We need the outer section of a drone's folding arm, 240 a year. All distances run from its inner end. The first 67 mm sit in a metal socket of 40.1 mm bore, with flush 3.2 mm rivets at 47 and 58, 24 degrees above and below one flank. A motor mount grips the last 86 mm, up to the end at 408. Its M4 screws enter both flanks at 333 and 378, and M3 screws at 395 also hold a lamp, whose skirt is made to suit the bore. A controller case sits on top, riveted through both flanks at 215.5 with 3.2 mm rivets. Power and signal leads run inside and come up into it at 234 through a grommet that needs an 18 mm hole. The rotor's axis is at 368 and lifts up to 150 N. Spray mist and rinsing water reach the tube.

Bending decides the wall. At the socket's mouth the lift makes 150 N × 301 mm = 45 N m. A tube of 40 mm with a 36 mm bore has a section modulus of 2,161 mm³, so it sees 21 MPa.

I take G10 glass-epoxy. It doesn't corrode or conduct, which matters with power leads inside, and it costs less than carbon. Carbon would be stiffer and lighter.

The piece is sawn to 408 mm and drilled in a jig. The largest hole, 18 mm for the leads, is in the top wall, where bending stress is highest, but it lies only 134 mm from the rotor and the moment there has fallen to 20 N m. The screw and case-rivet holes are in the flanks, where bending stress is lowest: 4.1 mm for M4, 3.1 for M3 and 3.3 for rivets.

CAD program (FreeCAD, mm):

```python
"""Outer tube. Its x runs outward along the tube's axis from the drone's centre, so the inner end lies at x = 352; z is up."""

import math
import FreeCAD as App
import Part
from FreeCAD import Vector

SIDES = (-1, 1)
MOTOR_R = 720
TUBE_D, TUBE_BORE = 40, 36
TUBE_END = 760
FOLD_R = 338
FIT_D = 44
FIT_WALL = 14
KNUCKLE_L = 81
RIVET_HOLE = 3.3
RIVET_ANGLE = 24
RIVET_FROM_END = (9, 20)
MOUNT_PINS, LENS_SCREW_X = (-35, 10), 27
ESC_FROM = -158
ESC_BAND = 11
ESC_WAY_X, ESC_WAY_D = -134, 18


def fitting_rivets(end):
    """Flush rivets near a fitting's mouth, which lies at x = end of the fold."""
    rivets = []
    for side in SIDES:
        way = App.Rotation(Vector(1, 0, 0), 90 + side * RIVET_ANGLE).multVec(Vector(0, 0, 1))
        for x in RIVET_FROM_END:
            rivets.append((Vector(end - math.copysign(x, end), 0, 0) + way * (FIT_D / 2 - 0.2), way))
    return rivets


KNUCKLE_RIVETS = fitting_rivets(KNUCKLE_L)


def tube(d, bore, start, end, holes=()):
    """A length of tube; holes are (place, way looking outward, diameter, depth)."""
    axis = Vector(1, 0, 0)
    outside = Part.makeCylinder(d / 2, end - start, Vector(start, 0, 0), axis)
    inside = Part.makeCylinder(bore / 2, end - start + 2, Vector(start - 1, 0, 0), axis)
    piece = outside.cut(inside)
    for at, way, size, depth in holes:
        piece = piece.cut(Part.makeCylinder(size / 2, depth + 1, at + way, way * -1))
    return piece.removeSplitter()


def on_tube(x, side):
    """The place on an arm tube's flank, and the way it looks."""
    return Vector(x, side * TUBE_D / 2, 0), Vector(0, side, 0)


ESC_BAND_X = ESC_FROM + ESC_BAND / 2

holes = [(Vector(FOLD_R, 0, 0) + at - way * 1.8, way, RIVET_HOLE, 5) for at, way in KNUCKLE_RIVETS]
holes.append((Vector(MOTOR_R + ESC_WAY_X, 0, TUBE_D / 2), Vector(0, 0, 1), ESC_WAY_D, 9))
for side in SIDES:
    for x, d in ((MOUNT_PINS[0], 4.1), (MOUNT_PINS[1], 4.1), (LENS_SCREW_X, 3.1), (ESC_BAND_X, RIVET_HOLE)):
        holes.append((*on_tube(MOTOR_R + x, side), d, 5))

result = tube(TUBE_D, TUBE_BORE, FOLD_R + FIT_WALL, TUBE_END, holes)
Part.show(result)
```
